Half of the drone's thrusters need a left-handed propeller, so that the torques cancel: four per drone, 6,000 a year. It must push equally well in both directions, 27 N at 4,400 rpm with 0.15 N m, in water that carries sand.

It mounts on the motor's rotor. Take the rotor's end face as zero, plus away from the motor. Below it the rotor is a 24.8 mm drum. Above it a hub 8.8 mm wide stands 6 mm high. Two M2 threads, 4 mm deep, lie 16.4 mm apart in the face; the screws are M2 x 6 cap heads. A fixed ring, 28 mm outside, surrounds the drum and ends at -16.7 mm. The duct's bore is 57.9 mm.

Thrust sets the pitch. Through the 20 cm² between hub and duct, 27 N needs water at 3.7 m/s. A pitch of 62 mm at 73 turns a second gives 4.5 m/s, which leaves about a fifth for slip.

There are three blades to a 56 mm circle, about 1 mm clear of the duct. Their section is the same on both faces and both edges, because the propeller runs both ways. They thin from about 2.1 mm at the hub to 1.4 at the tip. With 9 N on each, the root sees about 15 MPa, easy for glass-filled PBT, which also moulds these twisted shapes at no extra cost per blade.

The hub is a sleeve, 28 mm outside to run on from the fixed ring, and stops 0.7 mm short of it. A rounded spinner closes it. Inside, the spinner is cored out beside a web that holds the two screw seats, 2.5 mm thick, so no thick lump sinks.

CAD program (FreeCAD, mm):

```python
"""Propeller left. z points away from the motor; the rotor's end face, the brief's zero, lies at z = 34."""

import math
import FreeCAD as App
import Part
from FreeCAD import Vector

SIDES = (-1, 1)
PROP_SCREWS_R = 8.2
ROTOR_FACE = 34
PROP_R, PROP_PITCH, PROP_MID, PROP_SKIRT, PROP_TIP, BLADES = 28, 62, 29, 18, 48, 3
BLADE_ROWS = ((11, 11, 2.2), (17, 14, 2), (23, 17, 1.7), (29, 19, 1.4))  # radius, chord, thickness
ORIGIN, Z = Vector(0, 0, 0), Vector(0, 0, 1)


def polar(r, angle):
    return r * math.cos(math.radians(angle)), r * math.sin(math.radians(angle))


def outline(points):
    """A face in the XZ plane through the points. A third number is the radius of the arc that ends there, positive anticlockwise."""
    edges = []
    for a, b in zip(points, [*points[1:], points[0]]):
        start, end = Vector(a[0], 0, a[1]), Vector(b[0], 0, b[1])
        if len(b) == 3:
            chord = end - start
            sagitta = math.copysign(abs(b[2]) - math.sqrt(b[2] ** 2 - (chord.Length / 2) ** 2), b[2])
            middle = (start + end) * 0.5 + Vector(chord.z, 0, -chord.x) * (sagitta / chord.Length)
            edges.append(Part.Arc(start, middle, end).toShape())
        else:
            edges.append(Part.makeLine(start, end))
    return Part.Face(Part.Wire(edges))


def turned(profile):
    """A profile of (r, z) revolved about z."""
    return outline(profile).revolve(ORIGIN, Z, 360)


def tube(d, bore, z0, z1):
    return turned([(bore / 2, z0), (d / 2, z0), (d / 2, z1), (bore / 2, z1)])


def both_sides(half):
    return [*half, *[(-u, v) for u, v in reversed(half) if u]]


PROP_SCREWS = [polar(PROP_SCREWS_R, a) for a in (90, 270)]
PROP_HUB = [(12.72, PROP_SKIRT), (13.85, PROP_SKIRT), (14, PROP_MID), (13.9, ROTOR_FACE + 2), (2, PROP_TIP, 14), (0, PROP_TIP), (0, PROP_TIP - 2.5), (4.6, PROP_TIP - 4), (4.75, ROTOR_FACE), (12.53, ROTOR_FACE)]


def blade_point(hand, r, along_chord, off_chord):
    """A point of the blade's section at radius r."""
    slope = math.atan2(PROP_PITCH, 2 * math.pi * r)
    return Vector(r, hand * along_chord * math.cos(slope), PROP_MID + along_chord * math.sin(slope) + off_chord / math.cos(slope))


def spline(points):
    curve = Part.BSplineCurve()
    curve.interpolate(points)
    return curve.toShape()


def blade_section(hand, r, chord, thick):
    faces = [[blade_point(hand, r, u * chord / 2, side * (0.3 + (thick / 2 - 0.3) * (1 - u * u))) for u in (-1, -0.5, 0, 0.5, 1)] for side in SIDES]
    back, face = faces[0], faces[1][::-1]
    return Part.Wire([spline(back), Part.makeLine(back[-1], face[0]), spline(face), Part.makeLine(face[-1], back[0])])


hand = -1

blade = Part.makeLoft([blade_section(hand, *row) for row in BLADE_ROWS], True, False, False, 8)
blade = blade.common(tube(2 * PROP_R, 26.4, PROP_SKIRT, PROP_TIP).rotated(ORIGIN, Z, 180))

# the spinner is cored out between its two bosses
pockets = turned([(6, ROTOR_FACE - 1), (11.8, ROTOR_FACE - 1), (11.7, ROTOR_FACE + 2), (6.15, PROP_TIP - 4.2, 12)]).rotated(ORIGIN, Z, 90)
web = outline(both_sides([(3.2, ROTOR_FACE - 2), (3.5, PROP_TIP)])).translated(Vector(0, -20, 0)).extrude(Vector(0, 40, 0))
pockets = pockets.cut(web)

part = turned(PROP_HUB).rotated(ORIGIN, Z, 60)
part = part.multiFuse([blade.rotated(ORIGIN, Z, i * 360 / BLADES) for i in range(BLADES)])
part = part.cut(pockets)
screw = turned([(0, ROTOR_FACE - 1), (1.15, ROTOR_FACE - 1), (1.15, ROTOR_FACE + 2.5), (2.1, ROTOR_FACE + 2.5), (2.25, PROP_TIP), (0, PROP_TIP)])
for x, y in PROP_SCREWS:
    part = part.cut(screw.translated(Vector(x, y, 0)))

result = part
Part.show(result)
```
